In a planetary gearbox, each of three planet gears turns on a pin held at both ends in the carrier.

- The needles of a caged bearing, 10 mm wide, roll directly on the pin; their inner circle is 8 mm. Two thrust washers with 8.2 mm holes sit beside the gear.
- The carrier's two cheeks are 5 and 4.8 mm thick, with 11.2 mm between them. Their through holes are 7.97 mm, and the pin enters from the side of the thinner cheek.
- Nothing may stand out of either cheek.
- Peak load is 215 N across the pin, and the planet turns on it at 2160 rpm.
- It runs in grease, for 20,000 hours.
- Yearly need: 6,000.

Since the needles roll on it, the pin is a bearing race first and a beam second. It is 100Cr6, turned from bar, hardened through and ground centreless. One plain 8 mm diameter serves both the needles and the press fit, 0.03 mm tight in the carrier, so nothing else has to hold it.

Bending is slight. With the whole 215 N at mid-span, 215 × 11.2 / 4 over a section modulus of 50 mm³ gives 12 MPa.

The length is 20 mm. With its end flush at the thinner cheek, the pin fills that cheek and reaches 4 mm into the other, 1 mm short of its outer face. The leading end has a 0.5 mm chamfer to start it in the holes, the other end 0.3 mm.

CAD program (CadQuery, mm):

```python
"""Planet pin."""

import cadquery as cq

pin_d = 8
carrier_end = 52
pin_z = 32

pin = (
    cq.Workplane("XY")
    .circle(pin_d / 2)
    .extrude(carrier_end - pin_z)
    .faces("<Z").edges().chamfer(0.5)
    .faces(">Z").edges().chamfer(0.3)
)

result = pin
```
